An exhibit's solar wing stands off its body on a V-shaped yoke with two equal legs. This is the leg.

It sits in a socket at each end, bored 28.2 mm and about 35 mm deep. The socket floors are 773.5 mm apart along the leg. Each socket has a 5.1 mm cross hole, 18 mm from its floor. The hole at the body's end runs square to the plane of the V, and the one at the wing's end lies in that plane.

The yoke may see 150 N m of bending out of its plane, shared equally by both legs. The wing hangs from rigging with a fixed pull, so weight counts. The leg is to be gold in colour, in plain view. Eight a year.

75 N m falls on each leg. A 28 × 3 mm tube has a section modulus of 1334 mm³, so it bears 56 MPa where it leaves its socket, under a quarter of the yield of 6061-T6. It weighs half a kilogram.

That margin holds only while the temper does. A weld at the socket would soften the tube just where it is loaded most, so I bond it with epoxy and add a 5 mm pin at each end. The 28.2 mm bore leaves 0.1 mm all round for the glue.

The tube is sawn square to 773.5 mm and cross drilled 5.1 mm, 18 mm from each end. The two holes stand at right angles to each other, to match the sockets. It is anodised gold before bonding, while both ends are open and the baths can drain. The bonded ends are masked, so the epoxy meets bare metal.

CAD program (FreeCAD, mm):

```python
"""Yoke tube. Bonded and pinned into a socket at each end, so that no weld softens it. It bears 56 MPa at 150 N m on the yoke, under a quarter of its yield."""

import math
import FreeCAD as App
import Part
from FreeCAD import Vector

LUG_HEAD = (38, 62)
YOKE_L = 890
YOKE_TUBE = 28
YOKE_WALL = 3
YOKE_START = 16
YOKE_BAR_T = 10
YOKE_FOOT = (54, 36, 26)
YOKE_SEAT = 36
YOKE_PIN = 5
PANEL_GAP = 80
HINGE_Y = 200
X, Y, Z = Vector(1, 0, 0), Vector(0, 1, 0), Vector(0, 0, 1)


def round_tube(d, wall, length):
    """A tube along Z from 0."""
    outer = Part.makeCylinder(d / 2, length)
    inner = Part.makeCylinder(d / 2 - wall, length)
    return outer.cut(inner)


YOKE_END = YOKE_L - PANEL_GAP / 2 - YOKE_BAR_T
YOKE_TUBE_L = math.hypot(HINGE_Y - YOKE_START, YOKE_END - LUG_HEAD[1]) - YOKE_FOOT[2]
YOKE_PINS = [(YOKE_SEAT / 2, Y), (YOKE_TUBE_L - YOKE_SEAT / 2, X)]  # along a tube, and which way across it

tube = round_tube(YOKE_TUBE, YOKE_WALL, YOKE_TUBE_L)
for z, way in YOKE_PINS:
    tube = tube.cut(Part.makeCylinder((YOKE_PIN + 0.1) / 2, 2 * YOKE_TUBE, Z * z - way * YOKE_TUBE, way))

result = tube
Part.show(result)
```
